- Keeps two heavy battery leads from touching each other, or anything beside them, on a drone's power board.
- Datum: midpoint between two screw terminals, on the board. Each terminal is 9 across and 4 high, and they stand 13 apart.
- A ring lug 9 wide and 1 thick is screwed on each, both pointing the same way. The lug's barrel runs from 6 to 15 from the screw's axis. The thickest barrel is 6.9 across, with its top 10.7 above the board.
- The leads carry up to 161 A at 22.2 V. A lug may work loose and turn.
- The guard must stay in place in vibration.
- The next deck is 25 above the board.
- 2,400 a year.

A short here could feed a fire with the whole pack, so the material is flame-retardant glass-filled nylon. At 2,400 a year a small injection mould pays, and everything draws straight up from a flat underside.

A base 1.5 thick drops over both terminals through 9.2 holes. Three fences run along the lugs, one between them and one outside each. They are 11 high, just above the thickest barrel, so a lug that turns meets plastic before it meets metal.

A low sill crosses the base 13 from the screws. It ends at 3.7, just under the lugs, so the screwed-down lugs also keep the guard from lifting.

The fences are 1.2 thick at the top, with 1° of draft.

The part in CadQuery (millimetres):

```python
"""Terminal guard. It fits over a pair of screw terminals, x the way their lugs point. A lug that turns meets a fence, and both lugs lie over the sill and keep the guard down."""

import math
import cadquery as cq

DRAFT = 1
POWER_PADS = {"battery +": (9, 31), "battery -": (22, 31), "right +": (32, 10), "right -": (32, -3), "left +": (-32, 10), "left -": (-32, -3),
              "pusher +": (-6.5, -34), "pusher -": (6.5, -34), "regulator": (-22, 31), "payload": (22, -33), "autopilot": (-21, -24)}
TERMINAL_D = 9
TERMINAL_HEIGHT = 4
LUG_REACH = 15
GUARD_BACK, GUARD_REACH, GUARD_WIDTH, GUARD_T, GUARD_HEIGHT = 6.3, 16.5, 26.4, 1.5, 11  # a fence between and beside each pair of lugs
TERMINAL_PITCH = POWER_PADS["battery -"][0] - POWER_PADS["battery +"][0]


def tan(degrees):
    return math.tan(math.radians(degrees))


def wedge(root, tip, width, height):
    """A drafted upright block from root to the level tip, width (along x) by height (along y) at its tip."""
    rise = tip - root[2]
    grow = 2 * rise * tan(DRAFT)
    return (
        cq.Workplane("XY", origin=root)
        .rect(width + grow, height + grow)
        .workplane(offset=rise)
        .rect(width, height)
        .loft(ruled=True)
    )


length, middle = GUARD_BACK + GUARD_REACH, (GUARD_REACH - GUARD_BACK) / 2
part = (
    cq.Workplane("XY")
    .center(middle, 0)
    .rect(length, GUARD_WIDTH)
    .extrude(GUARD_T)
    .edges("|Z")
    .fillet(1)
    .faces(">Z")
    .workplane(origin=(0, 0, GUARD_T))
    .rarray(1, TERMINAL_PITCH, 1, 2)
    .hole(TERMINAL_D + 0.2)
)
fence = (TERMINAL_PITCH + TERMINAL_D + GUARD_T) / 2 + 0.3
for y in (-fence, 0, fence):
    part = part.union(wedge((middle, y, GUARD_T), GUARD_HEIGHT, length - 2, GUARD_T - 0.3))
part = part.union(wedge((LUG_REACH - 2, 0, GUARD_T), TERMINAL_HEIGHT - 0.3, GUARD_T - 0.3, 2 * fence))

result = part
```
